This plate carries the battery exchanger and landing pad of an outdoor drone dock. Datum: centre of its top face, mm.

Side walls at x ±279 take M4 at y ±48, ±135, ±160, 28 down; room ends at y ±284.

On top, M4: pad (±250,±34), 4 mm dowel (−125,−25); motor brackets with nuts (−26,−165±12), (−22±12,±122), (236,165±12). M3: rails (67/142/217,−90), (−233/−183/−83/56.5/156.5/206.5,75); buffers (6.5/227.5,−101), (−235.5/−80.5,64); sensors (26,−72.5), (−220,92.5).

Below, M4: bracket with nuts (86±12,242), bridge on studs (−168/138,57/80). M3: rails (−122/92,−100/50/100), buffers (81,±111.5), sensor (109.5,104).

Through it pass a 146 × 70 pack at (−15,0), a 50 mm duct at (142,220), return air, 100 × 36, at (−50,234), cables in 36 mm grommets at (−170,±196), and 10 mm drains at (−232,124), (232,−124).

Load 200 N, spread. Rain drips on it. 3,000 a year.

Every moving axis takes its position from this plate, so it must be flat and stiff. I laser-cut all holes in one setting, from 3 mm aluminium 5052, and then bend the edges down.

The bends do the work. As a beam over the 558 mm between the walls, a flat sheet would sag about 5 mm under 200 N. With 24 mm flanges along both ends, those edges sag about 0.3 mm, openings ignored. The sheet between them gives more: as a plate held on four sides, it sags about 1.5 mm in the middle, and somewhat more because the pack's opening, ignored here too, lies there. I set the axes on the bench, before walls and pad are on, so the deck must be screwed there to a jig in place of the walls, and weighted to 200 N in all. The side flanges are 40 mm deep, because the wall screws sit 28 mm down.

The pack's opening is 152 × 76 mm, 3 mm clear all round. Rails, buffers and sensors screw into M3 threads in the sheet itself. Pad and walls get 5.5 mm holes for press nuts; the brackets bring their own nuts and need 4.5 mm. Dowel and bridge studs are pressed into 4 mm holes.

At the ends I stop at y ±283, which leaves 1 mm of play.

CAD program (build123d, mm):

```python
"""Deck. The brief's datum, the centre of the top face, lies at (0, 0, 383) here."""

import math
from build123d import *

FRONT, SIDE = Plane.XZ, Plane.YZ  # (x, z) with heights toward -y; (y, z) with heights toward +x
SHEET = 3
CLEAR = {2: 2.4, 3: 3.4, 4: 4.5, 5: 5.5, 6: 6.6, 10: 11}  # clearance holes
PRESS_NUTS = {3: (4.5, 7, 3), 4: (5.5, 8, 3.2), 5: (6.5, 9, 4), 6: (8, 11, 5)}
NUT_HOLE = {d: sizes[0] for d, sizes in PRESS_NUTS.items()}
BASE_X = 285
BASE_Y = 290
SIDE_X = BASE_X - SHEET
DECK_SCREW_Z = 355
DECK_SCREWS = [(s * y, DECK_SCREW_Z) for s in (1, -1) for y in (48, 135, 160)]
WIDE_WAY = 36
DUCT_AT = (142, 220)
DUCT_D = 50
RETURN_AIR = (-100, 0, 216, 252)
DRAINS = [(-232, 124), (232, -124)]
DRAIN_D = 10
TROUGH_Z = 403
PAD_PIN = (-125, -25)
PAD_SCREWS = [(s * 250, t * 34) for s in (1, -1) for t in (1, -1)]
PACK_X, BAY_PITCH, DECK_Z, DECK_SKIRT = -15, 84, 383, 40
PACK_WAY = (152, 76)
RAIL_H = 13
RAIL_PITCH = 25
SHUTTLE_X = 85
SHUTTLE_RAIL_X = 107
BRACKET_SCREWS = [(-22, 12), (-22, -12)]
NUT_AXIS = 16
SHUTTLE_MOTOR_Y = 220
SHUTTER_ARM = 34
SHUTTER_RUN = 166
SHUTTER_RAIL_Y = -90
SHUTTER_SCREW_Y = -165
SHUTTER_MOTOR_X = -4
PUSHERS, PUSHER_RUN = {"front pusher": (-108, 1), "rear pusher": (81.5, -1)}, 100  # middle when shut on the hull, and the way it shuts
PUSHER_RAIL_Y = 75
PUSHER_SCREW_Y = 165
PUSHER_MOTOR_X = 214
CARRIAGE_L = 45
STOP_D = 8
STOP_Y = -11
PROXIMITY_Y = 17.5
CLAMP_X = -22
CLAMP_Y = 100
TABLE_Z = 282
TABLE = (104, 44)
LIFT_MOTOR_Z = 104
LIFT_RAIL_X, LIFT_SCREW_X, LIFT_CARRIAGE_Z, LIFT_RAIL_L, TOWER_TOP = -18, 29, 137, 175, 288
TOWER_Y = TABLE[1] / 2 + RAIL_H
BRIDGE_STUDS = [(x, y) for x in (-168, 138) for y in (57, 80)]
DECK_WAYS = [(-170, -196), (-170, 196)]
LOCK_Z = 2.4
PACK_LIFT = 3
SKIN = 1.6
BELLY_Z = 4
PACK_Z = BELLY_Z + 1.25 * SKIN - LOCK_Z


def span(x0, x1, y0, y1, r=0):
    """The corners of a rectangle."""
    return [(x0, y0, r), (x1, y0, r), (x1, y1, r), (x0, y1, r)]


def oblong(length, width, r=0, x=0, y=0):
    return span(x - length / 2, x + length / 2, y - width / 2, y + width / 2, r)


def outline(points, plane=Plane.XY):
    """A face through corners (x, y) or (x, y, radius)."""
    spots, arcs = [Vector(p[0], p[1]) for p in points], []
    for k, (at, p) in enumerate(zip(spots, points)):
        r = p[2] if len(p) > 2 else 0
        u, v = (spots[k - 1] - at).normalized(), (spots[(k + 1) % len(spots)] - at).normalized()
        half = math.acos(max(-1, min(1, u.dot(v)))) / 2
        arcs.append((at + u * (r / math.tan(half)), at + (u + v).normalized() * (r / math.sin(half) - r), at + v * (r / math.tan(half))) if r else (at,))
    edges = []
    for arc, following in zip(arcs, arcs[1:] + arcs[:1]):
        edges += [Edge.make_three_point_arc(*arc)] if len(arc) == 3 else []
        edges += [Edge.make_line(arc[-1], following[0])] if (arc[-1] - following[0]).length > 1e-6 else []
    face = Face(Wire(edges))
    return plane * (face if face.normal_at().Z > 0 else -face)


def strip(points, t=SHEET):
    """The section of a bent sheet: its one face runs through the points, and its metal lies to their left."""
    spots, near, far = [Vector(*p) for p in points], [], []
    for k, at in enumerate(spots):
        u = (at - spots[k - 1] if k else spots[1] - at).normalized()
        v = (spots[k + 1] - at).normalized() if k + 1 < len(spots) else u
        to, turn = at + Vector(-u.Y - v.Y, u.X + v.X) * (t / (1 + u.dot(v))), u.cross(v).Z
        outer, inner = (0, 0) if abs(turn) < 1e-9 else (2 * t, t) if turn > 0 else (t, 2 * t)
        near.append((at.X, at.Y, outer))
        far.append((to.X, to.Y, inner))
    return near + far[::-1]


def seat(at, up, x=None):
    """The place of a piece whose z points along up."""
    return Location(Plane(at, x_dir=x, z_dir=up))


def seats(spots, z, plane=Plane.XY, way=1):
    """The places of screws whose heads bear on that plane at height z."""
    return [seat(plane.from_local_coords((x, y, z)), plane.z_dir * way) for x, y in spots]


def shifted(x=0, y=0, z=0):
    return Location((x, y, z))


INNER_Y = BASE_Y - SHEET
UNDER_DECK = DECK_Z - SHEET
DRIVE_X = PACK_X + SHUTTLE_X + NUT_AXIS
PUSHER_X = {name: x - way * PUSHER_RUN for name, (x, way) in PUSHERS.items()}  # standing open
BRACKETS = {"shuttle": seat((DRIVE_X, SHUTTLE_MOTOR_Y, UNDER_DECK), (0, 0, -1), (0, -1, 0)),
            "shutter": shifted(SHUTTER_MOTOR_X, SHUTTER_SCREW_Y, DECK_Z),
            "front clamp": seat((CLAMP_X, -CLAMP_Y, DECK_Z), (0, 0, 1), (0, 1, 0)),
            "rear clamp": seat((CLAMP_X, CLAMP_Y, DECK_Z), (0, 0, 1), (0, -1, 0)),
            "lift": seat((PACK_X + LIFT_SCREW_X, TOWER_Y, LIFT_MOTOR_Z), (0, -1, 0), (0, 0, 1)),
            "pushers": seat((PUSHER_MOTOR_X, PUSHER_SCREW_Y, DECK_Z), (0, 0, 1), (-1, 0, 0))}
RAILS = {"left": seat((PACK_X - SHUTTLE_RAIL_X, 0, UNDER_DECK), (0, 0, -1), (0, 1, 0)),
         "right": seat((PACK_X + SHUTTLE_RAIL_X, 0, UNDER_DECK), (0, 0, -1), (0, 1, 0)),
         "shutter": shifted(SHUTTER_ARM + SHUTTER_RUN / 2, SHUTTER_RAIL_Y, DECK_Z),
         "lift": seat((PACK_X + LIFT_RAIL_X, TOWER_Y, TOWER_TOP - LIFT_RAIL_L / 2), (0, -1, 0), (0, 0, 1)),
         **{name: shifted(x - way * PUSHER_RUN / 2, PUSHER_RAIL_Y, DECK_Z) for name, (x, way) in PUSHERS.items()}}
CARRIAGES = {"left": RAILS["left"], "right": RAILS["right"], "shutter": shifted(SHUTTER_ARM, SHUTTER_RAIL_Y, DECK_Z),
             "lift": seat((PACK_X + LIFT_RAIL_X, TOWER_Y, LIFT_CARRIAGE_Z), (0, -1, 0), (0, 0, 1)), **{name: shifted(x, PUSHER_RAIL_Y, DECK_Z) for name, x in PUSHER_X.items()}}
RAIL_SCREWS = {name: [(k * RAIL_PITCH, 0) for k in holes] for name, holes in zip(RAILS, ((-4, 2, 4), (-4, 2, 4), (-2, 1, 4), (-1, 1, 3), (-3, -1, 3), (-3, 1, 3)))}
LIFT_SEAT = TROUGH_Z + PACK_Z - TABLE_Z  # here the table meets the pack aboard
LIFT_RUN = LIFT_SEAT + PACK_LIFT
TRAVELS = {"right": (-BAY_PITCH, BAY_PITCH), "shutter": (0, SHUTTER_RUN), "front pusher": (0, PUSHER_RUN), "lift": (0,)}
RAIL_STOPS = [CARRIAGES[name] * shifted(end + way * (CARRIAGE_L / 2 + 1 + STOP_D / 2), STOP_Y) for name, ends in TRAVELS.items() for end, way in zip(ends, (-1, 1))]
HOMES = [CARRIAGES[name] * shifted(x, PROXIMITY_Y) for name, x in (("right", BAY_PITCH + 20), ("shutter", -8), ("front pusher", -12), ("lift", -12), ("lift", LIFT_RUN + 12))]


def on(place, spots, z=0, way=1):
    """The places of screws or holes, given in a piece's own frame."""
    return [place * p for p in seats(spots, z, way=way)]


x, foot = SIDE_X - SHEET, DECK_Z - DECK_SKIRT
y = INNER_Y - SHEET - 1
with BuildPart() as deck:
    extrude(outline(strip([(x, foot), (x, DECK_Z), (-x, DECK_Z), (-x, foot)]), FRONT), y - 3 * SHEET, both=True)
    extrude(outline(strip([(y, DECK_Z - 24), (y, DECK_Z), (-y, DECK_Z), (-y, DECK_Z - 24)]), SIDE), x - 3 * SHEET, both=True)
    extrude(outline(oblong(*PACK_WAY, 5, PACK_X), Plane.XY.offset(DECK_Z)), -SHEET, mode=Mode.SUBTRACT)
    extrude(outline(span(*RETURN_AIR, 10), Plane.XY.offset(DECK_Z)), -SHEET, mode=Mode.SUBTRACT)
    for spots, d in ((PAD_SCREWS, NUT_HOLE[4]), (BRIDGE_STUDS + [PAD_PIN], 4), ([DUCT_AT], DUCT_D + 1), (DECK_WAYS, WIDE_WAY), (DRAINS, DRAIN_D + 0.2)):
        with Locations(*seats(spots, DECK_Z)):
            Hole(d / 2, SHEET)
    with Locations(*[p for name, place in BRACKETS.items() if name != "lift" for p in on(place, BRACKET_SCREWS)]):
        Hole(CLEAR[4] / 2, SHEET)
    with Locations(*[p for name, place in RAILS.items() if name != "lift" for p in on(place, RAIL_SCREWS[name])], *RAIL_STOPS[:-1], *HOMES[:-2]):
        Hole(3 / 2, SHEET)
    with Locations(*[p for s in (1, -1) for p in seats(DECK_SCREWS, s * x, SIDE)]):
        Hole(NUT_HOLE[4] / 2, SHEET)

result = deck.part
```
